Two equal nuts join the M3 end of a piston rod to the front leg of a slide table, one on each side of the leg. The table runs on its own rail, so the joint must pass force along the rod and nothing else.
- The leg is 4.5 mm thick here, with a 6.2 mm hole round the rod.
- Once locked together at 0.3 N m, the pair must leave the leg 0.05 mm free along the rod and about 0.3 mm a side across it.
- Outside the leg, the nut lies in a round recess 14.5 mm across and 3 mm deep and mustn't stand out. A socket spanner reaches it.
- Inside, 4.3 mm remains between leg and cylinder body when the table is home.
- Knocks of 200 N in either direction; indoor air.
- 20,000 a year.

Locking two nuts on a plate would clamp it, so each nut gets a sleeve that reaches halfway through the hole. The sleeves lock against each other instead. Each is 2.275 long, together 4.55, which leaves the 4.5 leg its 0.05. At 5.6 across in a 6.2 hole, they leave 0.3 a side.

A standard M3 nut is 5.5 across flats and would not span that hole. This one is 10 across flats and 11.5 over its corners, which leaves 1.5 a side in the recess for the socket's wall. It is 2.4 thick, so it stays below the front face outside and clears the body by 1.9 inside.

The M3 thread runs through head and sleeve, 4.7 in all. Both ends of the hexagon are chamfered at 30°, so the nut bears on a round face and takes the socket easily.

It is turned and tapped from hexagon bar of free-cutting steel, which brings the flats ready made, and nickel plated.

CAD program (FreeCAD, mm):

```python
"""Rod nut."""

import math
import FreeCAD as App
import Part
from FreeCAD import Vector

M3 = 3
LEAD_IN = 0.3  # chamfer on what is put into something
FRONT_T = 7.5
SLOT_DEPTH = 3
NUT_AF = 10
NUT_T = 2.4
NUT_CHAMFER_ANGLE = 30
NUT_FACE_D = 9.8
JOINT_PLAY = 0.05  # along the rod, between the nuts and the front leg
NUT_SLEEVE_D, NUT_SLEEVE_L = 5.6, (FRONT_T - SLOT_DEPTH + JOINT_PLAY) / 2
EDGE = 0.1  # broken edge on a narrow seat


def circles(part, radius, z=None):
    """The round edges of that radius on a turned piece, at one height or at all."""
    return [e for e in part.Edges if isinstance(e.Curve, Part.Circle) and abs(e.Curve.Radius - radius) < 1e-4 and (z is None or abs(e.Curve.Center.z - z) < 1e-4)]


def nut_blank_outline(d):
    """Radius and height of the nut's double cone, out to diameter d."""
    drop = (d - NUT_FACE_D) / 2 * math.tan(math.radians(NUT_CHAMFER_ANGLE))
    return [(NUT_FACE_D / 2, 0), (d / 2, drop), (d / 2, NUT_T - drop), (NUT_FACE_D / 2, NUT_T)]


corner_r = NUT_AF / 2 / math.cos(math.radians(30))
corners = [Vector(corner_r * math.cos(math.radians(60 * i)), corner_r * math.sin(math.radians(60 * i)), 0) for i in range(6)]
nut = Part.Face(Part.makePolygon(corners + corners[:1])).extrude(Vector(0, 0, NUT_T))

outline = [Vector(r, 0, z) for r, z in [(0, 0), *nut_blank_outline(1.2 * NUT_AF), (0, NUT_T)]]
blank = Part.Face(Part.makePolygon(outline + outline[:1])).revolve(Vector(0, 0, 0), Vector(0, 0, 1), 360)
nut = nut.common(blank)

nut = nut.fuse(Part.makeCylinder(NUT_SLEEVE_D / 2, NUT_T + NUT_SLEEVE_L)).removeSplitter()
nut = nut.cut(Part.makeCylinder(M3 / 2, NUT_T + NUT_SLEEVE_L + 2, Vector(0, 0, -1)))
nut = nut.makeChamfer(EDGE, circles(nut, M3 / 2, NUT_T + NUT_SLEEVE_L))
nut = nut.makeChamfer(LEAD_IN, circles(nut, NUT_SLEEVE_D / 2, NUT_T + NUT_SLEEVE_L))

result = nut
Part.show(result)
```
